A tug of 30 N on an instrument's lead must not reach its solder joints. This part presses the lead's jacket into a moulded saddle.

- The lead is 6 mm across and runs midway between two posts, 11.6 mm apart, whose tops stand 2.5 mm above its centre line. The jacket should be squeezed by 0.5 mm from this side.
- Each post takes a 2.2 × 9.5 mm tapping screw in a pilot hole 6.5 mm long, which opens into a wider bore below.
- The part is fitted after the circuit board, through a bay in it: 18.2 mm wide, its inner edge 3.3 mm from the screws' line, with 3.3 mm corner radii.
- It sits among bare solder joints, indoors, at 5 to 50 °C.
- 2,000 a year; no money for another mould.

Bare joints close by ask for an insulator, and without a mould it has to come from sheet. Laser-cut acetal does both, as long as the part stays flat.

Flat is enough here. Resting on the posts, the plate's underside is 2.5 mm above the centre of a lead whose radius is 3 mm, so it bites 0.5 mm into the jacket with no rib or groove.

The sheet is 3 mm thick: the 9.5 mm screws then enter the posts by 6.5 mm, the full length of the pilot holes. Thicker sheet would cost thread.

The outline is a slot shape, 6 mm wide and 17.6 mm long, with round ends that follow the bay's corners and clear it by 0.3 mm. The two 2.6 mm holes pass the screws freely and leave 1.7 mm of plate round them.

The model, in CadQuery:

```python
"""Cord grip."""

import cadquery as cq

SCREW_HOLE = 2.6
GRIP_SPAN = 11.6
GRIP_W = 6
GRIP_T = 3

result = (
    cq.Workplane("XY")
    .slot2D(GRIP_SPAN + GRIP_W, GRIP_W)
    .extrude(GRIP_T)
    .pushPoints([(-GRIP_SPAN / 2, 0), (GRIP_SPAN / 2, 0)])
    .circle(SCREW_HOLE / 2)
    .cutThruAll()
)
```
